Twelve magnets spin around a small motor's stator. They need a part that holds them against centrifugal force and closes their magnetic circuit.

Heights are measured down from the shoulder of the cap that carries the part.

- The cap's spigot is 8.925 mm in diameter (js7) and about 0.8 mm long; the spigot alone must drive and centre the part.
- The magnets lie from 0.9 to 3.7 mm down, with outer faces at 4.43 mm radius, and are bonded in place. Each weighs 0.028 g.
- A fixed board lies 4.45 mm down.
- Soldered leads start at 5.5 mm radius.
- Flux is up to 5 µWb a pole.
- Top speed is 65,000 rpm.

We need 40,000 a year.

The part must conduct flux, so it is steel. A plain ring of free-cutting 11SMnPb30 is bored, turned and parted from tube in one chucking, which keeps bore and outside concentric. It is then blackened against rust.

The bore is 8.9 mm to JS7. Against the spigot that gives 0.01 to 0.04 mm of press at the limits, and leaves 0.02 mm for adhesive behind each magnet.

At 9.7 mm outside the wall is 0.4 mm, and the ring is 4.0 mm long: a section of 1.6 mm². Half of each pole's flux passes either way, so 2.5 µWb / 1.6 mm² = 1.6 T if it spreads over the full length. Over the magnets' 2.8 mm alone it would be 2.2 T, so saturation is to be tested.

At 65,000 rpm each magnet pulls about 5 N. Together they put some 6 MPa of hoop stress in the ring, and its own mass adds 8 MPa; both are small for steel. The press fit stresses the upper end far more, so its tightest limit is to be tested. The lower edge clears the board by 0.45 mm.

The part in build123d (millimetres):

```python
"""Rotor ring. z runs up, and the cap's shoulder lies at z = 8.5 (RING_TOP)."""

from build123d import *

BELL_D = 9.7
RING_BORE = 8.9
RING_FOOT = 4.5
RING_TOP = 8.5

with BuildPart() as ring:
    with BuildSketch(Plane.XY.offset(RING_FOOT)):
        Circle(BELL_D / 2)
        Circle(RING_BORE / 2, mode=Mode.SUBTRACT)
    extrude(amount=RING_TOP - RING_FOOT)

result = ring.part
```
